Each arm of a field drone folds at a joint that the pilot opens and locks with bare or gloved hands. This collar does the locking. Distances run outward along the arm from the joint's butting face.

- The fixed half's tongue lies along the moving half. Its outside tapers from 48 mm diameter at 18 mm to 44 mm at 34 mm, and the collar must press it shut.
- The moving half carries an M42 × 3 male thread from 48 to 76 mm, a 42 mm land ending at 43 mm, and an O-ring of 45 mm outside diameter at 39.5 mm that should brake the collar when tight.
- Opened, the collar must clear the tongue; a bolt head blocks the way at 89 mm.
- Room: 65 mm diameter, starting beyond 14 mm.
- The locked joint carries 79 N·m of bending.
- Must take up wear; spray, grit and rinsing; 1,200 a year.

The collar needs a cone to match the tongue, a smooth bore for the O-ring and a thread, one behind the other. It runs from 18 to 68 mm. The cone takes the first 16 mm. A 44 mm bore follows, which squeezes the ring by 0.5 mm on the radius, and the last 21 mm is thread.

Seven turns move it back 21 mm. Its mouth is then at 39 mm, 5 mm clear of the tongue, and its tail meets the bolt head. The shoulder in front of the thread stops 4 mm short of the land when new, so the collar can go further on as the cone wears.

Glass-filled nylon does not gall on an aluminium thread and needs no grease that would hold grit. I turn it, since a coarse internal thread would need an unscrewing core in a mould. Twelve milled flutes, 1.2 mm deep in the 53 mm outside, give wet gloves a grip. The joint's strength needs a proof test.

The part in CadQuery (millimetres):

```python
"""Lock collar."""

import cadquery as cq

CONE = [(18, 24), (34, 22)]  # the tongue's wedge: x from the butting face, radius
LOCK_THREAD = 42
LOCK_TAKE_UP = 4
LOCK_LAND = (36, 43)
COLLAR_END = 68
COLLAR_D, COLLAR_TAIL_D, COLLAR_TAIL = 53, 50, 8
FLUTES, FLUTE_D, FLUTE_DEPTH, FLUTE_START = 12, 10, 1.2, 38


def along_x(points):
    """A half section given as (x, radius), to revolve about X."""
    return cq.Workplane("XY").polyline(points).close()


COLLAR_OUTSIDE = [(CONE[0][0], COLLAR_D / 2 - 0.8), (CONE[0][0] + 0.8, COLLAR_D / 2), (COLLAR_END - COLLAR_TAIL - 1.5, COLLAR_D / 2),
                  (COLLAR_END - COLLAR_TAIL, COLLAR_TAIL_D / 2), (COLLAR_END - 0.8, COLLAR_TAIL_D / 2), (COLLAR_END, COLLAR_TAIL_D / 2 - 0.8)]
COLLAR_SHOULDER = LOCK_LAND[1] + LOCK_TAKE_UP
COLLAR_INSIDE = [*CONE, (COLLAR_SHOULDER, CONE[1][1]), (COLLAR_SHOULDER, LOCK_THREAD / 2), (COLLAR_END, LOCK_THREAD / 2)]

collar = along_x([*COLLAR_OUTSIDE, *reversed(COLLAR_INSIDE)]).revolve(360, (0, 0, 0), (1, 0, 0))
flutes = (
    cq.Workplane("YZ")
    .workplane(offset=FLUTE_START)
    .polarArray(COLLAR_D / 2 + FLUTE_D / 2 - FLUTE_DEPTH, 0, 360, FLUTES)
    .circle(FLUTE_D / 2)
    .extrude(COLLAR_END - FLUTE_START)
)

result = collar.cut(flutes)
```
